- Turns a small drive through 90° and passes it to an idler at a quarter of the speed.
- Datum: a fixed 2 mm steel pin, on which it runs free; z = 0 is the motor shaft's height.
- Motor pinion: 10 teeth, module 0.5, 6.1 mm over the tips, on a line that crosses the pin's axis. It covers 4.6 to 9.6 mm from that axis. Required ratio 2.4.
- Idler: 36 teeth, module 0.5, shift -0.15, tip radius 9.55 mm, 11.4 mm from the pin, from z = -1.2 to 1.3.
- Seat below at z = -4.5, 4.4 mm wide. The next gear on the pin begins at z = 3.5.
- A post round the idler's axis has a radius of 3.95 mm below the idler.
- 4,000 rpm; 0.012 N m stalled; greased.
- Make 40,000 a year without gear cutting.

Two gears in one acetal moulding: 24 face teeth for the pinion and nine spur teeth for the idler. Both sets lie in the same mould half, so they stay concentric.

I prefer a crown to a bevel gear because the pinion may then sit anywhere along its shaft. The face teeth lie between radii of 5.7 and 6.8 mm, well inside the pinion's length. The disc behind them is 13.8 mm wide and clears the idler's post by about 0.5 mm.

The nine teeth run from z = -1.6 to 2.8, past both faces of the idler. A shift of 0.45 leaves their roots almost free of undercut, and with the idler's -0.15 it suits the 11.4 mm centres. The 6 mm hub below them stops 0.4 mm short of the idler.

A narrow spacer ends at z = 3.4 and the disc's back lies at z = -4.4, so the gear keeps 0.1 mm of play at each end, 0.2 mm in all. The bore is 2.1 mm.

CAD program (CadQuery, mm):

```python
"""Crown gear."""

from math import acos, asin, cos, degrees, pi, radians, sin, sqrt, tan
import cadquery as cq

PIN_D = 2
END_PLAY = 0.1
LEAD_IN = 0.3
GEAR_PLAY = 0.1  # in every bore that sets a mesh; with all of it taken up the contact ratio is still 1.2
MODULE = 0.5
PRESSURE_ANGLE = 20
BACKLASH = 0.06
ROOT_FILLET = 0.15
CROWN_TEETH = 24
SMALL_TEETH = 9
SMALL_FORM = (SMALL_TEETH, 0.45, 0.85, 1.45)
CROWN_BACK, CROWN_ROOT, CROWN_TIP, CROWN_PINION_FOOT, CROWN_PINION_TOP, CROWN_TOP = -4.4, -3.2, -2.15, -1.6, 2.8, 3.4
CROWN_HUB_D = 6
SPACER_D = 3.4
CROWN_TOOTH = ((5.7, 0.94, 0.48), (6.8, 1.47, 0.26))  # inner and outer end: radius, width at the root, width at the tip
PIN_BORE = PIN_D + GEAR_PLAY


def polar(r, angle):
    return r * cos(radians(angle)), r * sin(radians(angle))


def mouth(d, level):
    """The lead-in of a bore that runs up from that height."""
    return cq.Solid.makeCone(d / 2 + LEAD_IN, d / 2 - LEAD_IN / 3, 4 * LEAD_IN / 3, cq.Vector(0, 0, level))


def gear_outline(form, level):
    """Involute spur gear with filleted roots at that height, one tooth on +X."""
    teeth, shift, addendum, dedendum = form
    alpha = radians(PRESSURE_ANGLE)
    pitch = MODULE * teeth / 2
    base, root, tip = pitch * cos(alpha), pitch + MODULE * (shift - dedendum), pitch + MODULE * (shift + addendum)
    thick = MODULE * (pi / 2 + 2 * shift * tan(alpha)) - BACKLASH / 2

    def half_angle(r):
        roll = acos(min(base / r, 1))
        return degrees(thick / (2 * pitch) + tan(alpha) - alpha - tan(roll) + roll)

    foot = sqrt(root * (root + 2 * ROOT_FILLET))
    spread = half_angle(foot) + degrees(asin(ROOT_FILLET / (root + ROOT_FILLET)))
    start = max(base, foot)
    radii = [start + (tip - start) * k / 4 for k in range(5)]

    outline = cq.Workplane("XY", origin=(0, 0, level)).moveTo(*polar(root, -spread))
    for k in range(teeth):
        turn = 360 * k / teeth
        right = [polar(r, turn - half_angle(r)) for r in radii]
        left = [polar(r, turn + half_angle(r)) for r in reversed(radii)]
        outline = outline.radiusArc(polar(foot, turn - half_angle(foot)), ROOT_FILLET)
        if foot < base:
            outline = outline.lineTo(*right[0])
        outline = outline.spline(right[1:], includeCurrent=True).lineTo(*left[0]).spline(left[1:], includeCurrent=True)
        if foot < base:
            outline = outline.lineTo(*polar(foot, turn + half_angle(foot)))
        outline = outline.radiusArc(polar(root, turn + spread), ROOT_FILLET)
        outline = outline.radiusArc(polar(root, turn + 360 / teeth - spread), -root)
    return outline.close()


def crown_tooth():
    ends = [
        cq.Workplane("YZ", origin=(r, 0, 0))
        .polyline([(-root / 2, CROWN_ROOT), (root / 2, CROWN_ROOT), (tip / 2, CROWN_TIP), (-tip / 2, CROWN_TIP)])
        .close()
        .val()
        for r, root, tip in CROWN_TOOTH
    ]
    return cq.Solid.makeLoft(ends, True)


def cylinder(r, bottom, top):
    return cq.Workplane("XY", origin=(0, 0, bottom)).circle(r).extrude(top - bottom)


tooth = crown_tooth()
teeth = cq.Workplane("XY").polarArray(0, 0, 360, CROWN_TEETH).eachpoint(lambda loc: tooth.moved(loc))

crown = (
    cylinder(CROWN_TOOTH[-1][0] + END_PLAY, CROWN_BACK, CROWN_ROOT)
    .union(teeth)
    .union(cylinder(CROWN_HUB_D / 2, CROWN_ROOT, CROWN_PINION_FOOT))
    .union(gear_outline(SMALL_FORM, CROWN_PINION_FOOT).extrude(CROWN_PINION_TOP - CROWN_PINION_FOOT))
    .union(cylinder(SPACER_D / 2, CROWN_PINION_TOP, CROWN_TOP))
    .cut(cylinder(PIN_BORE / 2, CROWN_BACK, CROWN_TOP))
    .cut(cq.Workplane(obj=mouth(PIN_BORE, CROWN_BACK)))
)

result = crown
```
